Design the lower shell of a drone's nose. It hangs from the front frame and carries the rest of the nose, about 2.5 kg in all. 30,000 a year.

From the frame's middle (x left, y aft, z up, mm):
- Frame: four M4 threads at x = ±60, z = -56.5 and 19.5, facing forward; the lower bosses end at y = -44.6, the upper at y = -42.6.
- Upper shell: joint at z = 48, screws at (±150, -172) and (±152, -132).
- Face shell: joint plane through (0, -224, 32), leaning forward 21.5° at the top; screws at (±146.5, z 32) and (±75, z -85).
- Two circuit boards, 100 x 80, centred at (±53, -132, -68), holes 90 x 70 apart.
- Underneath: a camera mount at (±28, -169) with its cables through an 8 mm hole midway, two M6 aerials at (±112, -112), and a 16 mm grommet at y = -66.
- Cables enter the rear corners through 24 mm boots. A barometer inside needs outside air.
- Landings of 3 g; rotors at 20 to 28 turns a second; mist and hosing.

A deep moulded tub in ASA, 2.4 mm thick, has few joints that can leak and stands the sun. It parts at its rim and is drawn downward. The rim lies 1 mm below the joint plane to leave room for a gasket, and small pads on the ears set that gap.

Board posts, screw ears and camera bosses are moulded in. The upper ears for the face shell lie across the draw and need side cores. The holes through the walls are drilled in a jig, because they point in many directions: 24 mm for the boots, 16 mm for the grommet, and a 16 mm vent in the back wall for a membrane.

The four frame screws stand 120 x 76 mm apart near the corners of the back wall. At 3 g they share only about 74 N. It acts some 110 mm ahead of the wall, so it also pulls on the upper two with about 53 N each. That is still little, so stiffness matters more than strength. I estimate the first mode at 35 Hz at best, uncomfortably close to the rotors, and it must be measured.

The model, in build123d:

```python
"""Nose belly."""

import functools
import math
from build123d import *

DRAFT = 1.0
CLEAR = {2.9: 3.2, 3: 3.4, 3.5: 3.9, 4: 4.5, 5: 5.5, 6: 6.6}
PILOT = {2.9: 2.3, 3.5: 2.8}  # for screws that form their own thread
MAIN_HOLES = [(x, y) for x in (-45, 45) for y in (-35, 35)]
SHELL_WALL, RIM = 2.4, 48
SEAM = ((0, -224, 32), 0, -21.5)
CHIN_FACET, BACK_FACET, FLANK = ((0, -200, -80), 0, -88.5), ((0, -42, RIM), 180, -1.5), ((143, -224, RIM), 87.5, 3)
NOSE = [((0, -320, 0), 0, 0), ((0, -237, 66), 0, 84), FLANK, (*FLANK[:2], -3), CHIN_FACET, ((136, -150, -76), 87, -45),
        BACK_FACET, (*BACK_FACET[:2], 3), ((106, -78, RIM), 135, -1.5), ((106, -78, RIM), 135, 3)]
JOWL_R = 13
JOWL = [((106, -270, -80), 0, 0), ((106, -214, -99), 0, -88.5), ((120, -220, -85), 86, -5), ((92, -220, -85), -86, -12), ((106, -168, -99), 180, -62), ((106, -228, -71), 0, 82)]
JOINT = 1
NOSE_EARS, TAIL_EARS, MASK_EARS = [(150, -172), (152, -132)], [(70, 138), (150, 129)], [(146.5, 32), (75, -85)]
BELLY_BOLTS = [(x, z) for x in (-60, 60) for z in (-56.5, 19.5)]
BOOT_AT = ((104.6, -79.4, -27), 135, -1.5)
PAYLOAD_D = 16
NOSE_VENT_Z = -44
NOSE_VENT_BORE = 16
BOARDS_AT = [(-53, -132, -68), (53, -132, -68)]
AERIAL_AT = (112, -112)


def sin(angle):
    return math.sin(math.radians(angle))


def cos(angle):
    return math.cos(math.radians(angle))


def tan(angle):
    return math.tan(math.radians(angle))


X, Y, Z = Vector(1, 0, 0), Vector(0, 1, 0), Vector(0, 0, 1)
HERE, FLIP = Location(), Rot(X=180)
ADD, CUT, APART = Mode.ADD, Mode.SUBTRACT, Mode.PRIVATE


def spot(frame, *point):
    return (frame * Pos(*point)).position


def way(frame, direction):
    return spot(frame, Vector(direction)) - frame.position


def facing(bearing, rise):
    return Vector(sin(bearing) * cos(rise), -cos(bearing) * cos(rise), sin(rise))


def on(facet):
    """The frame that stands on a facet, x level."""
    point, bearing, rise = facet
    return Plane(point, (cos(bearing), sin(bearing), 0), facing(bearing, rise)).location


def seat(point, out):
    """The frame of a screw whose head bears at point and looks along out."""
    return Plane(point, z_dir=out).location


def across(frame):
    """The same frame on the other side of the aircraft; its y is reversed."""
    other = lambda v: Vector(-v.X, v.Y, v.Z)
    return Plane(other(frame.position), other(way(frame, X)), other(way(frame, Z))).location


def pair(frame):
    return [frame, across(frame)]


def rect(u0, u1, v0, v1, radius=0):
    return [(u0, v0, radius), (u1, v0, radius), (u1, v1, radius), (u0, v1, radius)]


def corner(before, point, after, radius):
    """Start, middle, end and centre of the arc that rounds a corner."""
    a, b = (before - point).normalized(), (after - point).normalized()
    half, inward = a.get_angle(b) / 2, (a + b).normalized()
    centre = point + inward * (radius / sin(half))
    return point + a * (radius / tan(half)), centre - inward * radius, point + b * (radius / tan(half)), centre


def sketch(outline, axis="Z", level=0, inset=0):
    """The face inside an outline of (u, v) or (u, v, corner radius), square to an axis."""
    place = {"X": lambda p: Vector(level, p.X, p.Y), "Y": lambda p: Vector(p.X, level, p.Y), "Z": lambda p: Vector(p.X, p.Y, level)}[axis]
    points, count = [Vector(*p[:2]) for p in outline], len(outline)
    sense = math.copysign(1, sum(points[k - 1].cross(points[k]).Z for k in range(count)))
    normals = [Z.cross(points[k] - points[k - 1]).normalized() * sense for k in range(count)]
    turns = list(zip(normals, normals[1:] + normals[:1]))
    points = [p + (a + b) * (inset / (1 + a.dot(b))) for p, (a, b) in zip(points, turns)]
    stops = []
    for k, (given, (a, b)) in enumerate(zip(outline, turns)):
        radius = given[2] - inset * sense * math.copysign(1, a.cross(b).Z) if given[2:] and given[2] else 0
        stops.append([place(p) for p in (corner(points[k - 1], points[k], points[(k + 1) % count], max(radius, 0.3))[:3] if radius else [points[k]])])
    edges = []
    for before, here in zip(stops[-1:] + stops, stops):
        edges += [Edge.make_line(before[-1], here[0])] if (before[-1] - here[0]).length > 1e-5 else []
        edges += [Edge.make_three_point_arc(*here)] if here[1:] else []
    return Face(Wire(edges))


def prism(outline, axis, start, end, draft=0, mode=ADD, at=HERE, inset=0):
    """An extrusion that narrows by draft from start to end."""
    if not draft:
        return extrude(at * sketch(outline, axis, start, inset), end - start, way(at, {"X": X, "Y": Y, "Z": Z}[axis]), mode=mode)
    return loft([at * sketch(outline, axis, level, inset + abs(level - start) * tan(draft)) for level in (start, end)], ruled=True, mode=mode)


def turned(profile, at=HERE, mode=ADD):
    """A profile of (r, z) revolved about z."""
    return revolve(at * sketch(profile, "Y"), Axis(at.position, way(at, Z)), mode=mode)


def peg(start, along, d, length, draft=0, mode=ADD):
    return turned([(0, 0), (d / 2, 0), (d / 2 - length * tan(draft), length), (0, length)], seat(start, along), mode)


def hole(start, along, d, depth, draft=0):
    return peg(start, along, d, depth, draft, CUT)


def drilled(seats, d, depth, lead=0):
    """A hole under each screw's head, begun lead above it."""
    for at in seats:
        hole(spot(at, 0, 0, lead), way(at, -Z), d, depth + lead)


def beyond(point, normal, size=900):
    """All that lies on one side of a plane."""
    return Plane(point, z_dir=normal) * Pos(-size, -size) * Solid.make_box(2 * size, 2 * size, size)


def mirrored(facets):
    return [((-x, y, z), -bearing, rise) for (x, y, z), bearing, rise in facets]


def symmetric(facets):
    return facets + mirrored([f for f in facets if f[1] % 180])


def faceted(facets, radius, inset=0):
    """A block cut to its facets, with every edge rounded; with inset, the same block that much smaller all round."""
    block = Pos(-1000, -1000, -1000) * Solid.make_box(2000, 2000, 2000)
    for point, bearing, rise in facets:
        normal = facing(bearing, rise)
        block = block.cut(beyond(Vector(point) - normal * radius, normal, 4000)).solid()
    return block.offset_3d([], radius - inset, kind=Kind.ARC)


CHIN = on(CHIN_FACET)  # the nose's underside: y runs forward, z down
BELLY_BACK = on(BACK_FACET)
BELLY_SEATS = [BELLY_BACK * Pos(x, z - RIM, -SHELL_WALL) * FLIP for x, z in BELLY_BOLTS]
NOSE_VENT = BELLY_BACK * Pos(0, NOSE_VENT_Z - RIM, -SHELL_WALL) * FLIP
NOSE_SEATS, TAIL_SEATS = ([seat((s * x, y, RIM + 3), Z) for x, y in ears for s in (1, -1)] for ears in (NOSE_EARS, TAIL_EARS))
GIMBAL_PORT = CHIN * Pos(0, -31, 0)
GIMBAL_SEATS = [GIMBAL_PORT * Pos(x, 0, 3.5) for x in (-28, 28)]
AERIALS = [CHIN * Pos(s * AERIAL_AT[0], CHIN_FACET[0][1] - AERIAL_AT[1], 0) for s in (1, -1)]


def seam_y(z):
    return SEAM[0][1] + (z - SEAM[0][2]) * tan(SEAM[2])


MASK_SEATS = [seat((s * x, seam_y(z) - 3.6, z), -Y) for x, z in MASK_EARS for s in (1, -1)]


def fused(bodies):
    with BuildPart() as whole:
        for body in bodies:
            add(body)
    return whole.part


def both_sides(facets, radius, inset):
    return [faceted(f, radius, inset) for f in (facets, mirrored(facets))]


BEFORE_SEAM = beyond(SEAM[0], facing(*SEAM[1:]))
BELLY_RIM = Pos(0, 0, RIM - JOINT)


@functools.cache
def nose_block(inset=0):
    return faceted(symmetric(NOSE), 12, inset)


@functools.cache
def belly_skin(inset=0):
    return fused([nose_block(inset), *both_sides(JOWL, JOWL_R, inset)])


def rim_ears(seats, high):
    """Screw ears that stand out from a shell's rim."""
    for at in seats:
        x, y, _ = at.position
        inward = Rot(Z=180 * (x > 0) if y < 0 else -90 - 45 * round(x / 160))
        prism(rect(-3.6, 13, -3.4, 3.4, 3), "Z", RIM, RIM + high, 2, at=Pos(x, y) * inward)


def board_bosses(centre, skin):
    for x, y in MAIN_HOLES:
        top = Vector(centre) + (x, y, 0)
        add(peg(top, -Z, 6, 32, -DRAFT, APART) & skin)
        hole(top, -Z, PILOT[2.9], 7)


PAYLOAD_PORT = CHIN * Pos(0, -134, 0)  # the 16 mm grommet underneath


def belly_moulding():
    with BuildPart() as belly:
        add(belly_skin())
        rim_ears(NOSE_SEATS, -7)
        for x, y, z in (at.position for at in MASK_SEATS[:2]):
            prism(rect(y, y + 12, z - 3.5, z + 3.5, 1), "X", x - math.copysign(12, x), x + math.copysign(3.5, x), DRAFT)
        for x, y, z in (at.position for at in MASK_SEATS[2:]):
            prism(rect(x - 3.5, x + 3.5, y, y + 12, 1), "Z", z + 12, z - 3.5, DRAFT)
        add(belly_skin(SHELL_WALL), mode=CUT)
        add(BELLY_RIM * beyond((0, 0, 0), Z), mode=CUT)
        add(BEFORE_SEAM, mode=CUT)
        for at in NOSE_SEATS:
            peg((at.position.X, at.position.Y, RIM - JOINT), Z, 6, JOINT, DRAFT)
        for centre in BOARDS_AT:
            board_bosses(centre, belly_skin(SHELL_WALL / 2))
        for at in GIMBAL_SEATS:
            peg(spot(at, 0, 0, -5), Z, 7, 9, DRAFT)
        drilled(NOSE_SEATS, PILOT[2.9], 12)
    return belly.part


with BuildPart() as belly:
    add(belly_moulding())
    drilled(GIMBAL_SEATS + MASK_SEATS, PILOT[2.9], 12.2)
    drilled(BELLY_SEATS, CLEAR[4], 4, 1)
    drilled([NOSE_VENT], NOSE_VENT_BORE, 4, 1)
    drilled(pair(on(BOOT_AT)), 24, 4, 1)
    drilled([PAYLOAD_PORT], PAYLOAD_D, 7, 1)
    drilled([GIMBAL_PORT], 8, 4, 1)
    drilled(AERIALS, CLEAR[6], 4, 1)

result = belly.part
```
